Fly line is soft and wears quickly on a sharp or painted edge. We need a guard where it leaves the reel, 1,200 a year.

Angles are from the middle of the frame's far pillar, positive towards the window that the line uses; radii are from the spool's axis. The frame's outside has a radius of 40.5 mm. The pillar is 4.5 mm wide, with its inner face at 37.8 mm, and has two M2 threads right through, 4.5 mm either side of mid-height. The window is 18 mm high.

Line about 1.2 mm thick leaves the spool as a tangent, with its middle at up to 33.8 mm radius. The angler may pull it along the rod or straight away from it, with up to 40 N. It must not touch the pillar, nor rub on the window's upper and lower sides near the pillar. Wet, silty line will run over this piece for years.

The guard needs one smooth running edge and two smooth sides, so it is a U that lies on the frame. I use 1.5 mm nickel silver: it polishes well and has no coating for silt to wear through. The blank is laser-cut and rolled to the 40.5 mm radius, and the running edge is milled to 0.7 mm rounds from both faces.

That edge stands 13° ahead of the pillar. Line from a full spool, pulled back over it, bears on the inner round, and its middle then passes the pillar's inner corner at about 36.7 mm radius. Square to the line, that is 1.0 mm from the corner. Half the line's thickness takes 0.6 mm of this, so 0.4 mm stays free.

The legs line the window as far as 55°. Each laps the frame by 1.4 mm and stands 1 mm into the opening, so the line meets the guard before the frame. Behind the pillar the plate runs on to −5°. Two 2.2 mm holes take the M2 screws.

The model, in FreeCAD:

```python
"""Line guard. A U, rolled about y to lie on the cage. Its round inner edge keeps the line off the pillar and off the window's sides."""

import FreeCAD as App
import Part
from FreeCAD import Vector

CAGE_R = 40.5
BORE_R = 37
RING_H = 3.3
RIM_Z = 21.3
WINDOW_R = 3.2
WINDOW_H = RIM_Z - RING_H
GUARD_ARC, GUARD_BEHIND, GUARD_AHEAD = 60, 5, 13  # its length, and its back and running edges from the pillar, in degrees
GUARD_T, GUARD_LAP, GUARD_LIP, GUARD_CORNER, GUARD_ROUND, GUARD_SCREWS = 1.5, 1.4, 1, 2, 0.7, (-4.5, 4.5)
M2_CLEAR = 2.2

OPENING_H = WINDOW_H - 2 * GUARD_LIP

ORIGIN = Vector(0, 0, 0)
Y_AXIS = Vector(0, 1, 0)
Z_AXIS = Vector(0, 0, 1)


def is_parallel(e, axis):
    return isinstance(e.Curve, Part.Line) and abs(e.Curve.Direction.dot(axis)) > 1 - 1e-6


def guard_opening():
    box = Part.makeBox(CAGE_R, OPENING_H, 2 * CAGE_R, Vector(0, -OPENING_H / 2, 0))
    box = box.makeFillet(WINDOW_R, [e for e in box.Edges if is_parallel(e, Z_AXIS)])
    return box.rotated(ORIGIN, Y_AXIS, GUARD_AHEAD)


def is_corner(e):
    """The back's outer corners and the inner corners of the legs' ends."""
    c = e.CenterOfMass
    return abs(e.Length - GUARD_T) < 1e-4 and (c.x < 0 or abs(abs(c.y) - OPENING_H / 2) < 1e-4)


half_w = WINDOW_H / 2 + GUARD_LAP
section = Part.Face(
    Part.makePolygon(
        [
            Vector(0, -half_w, CAGE_R),
            Vector(0, half_w, CAGE_R),
            Vector(0, half_w, CAGE_R + GUARD_T),
            Vector(0, -half_w, CAGE_R + GUARD_T),
            Vector(0, -half_w, CAGE_R),
        ]
    )
)
guard = section.revolve(ORIGIN, Y_AXIS, GUARD_ARC).rotated(ORIGIN, Y_AXIS, -GUARD_BEHIND)
guard = guard.cut(guard_opening()).removeSplitter()
guard = guard.makeFillet(GUARD_CORNER, [e for e in guard.Edges if is_corner(e)])
guard = guard.makeFillet(
    GUARD_ROUND, [e for e in guard.Edges if is_parallel(e, Y_AXIS) and e.CenterOfMass.x > 0]
)

screws = [Part.makeCylinder(M2_CLEAR / 2, 2 * CAGE_R - BORE_R, Vector(0, y, BORE_R)) for y in GUARD_SCREWS]

result = guard.cut(screws)
Part.show(result)
```
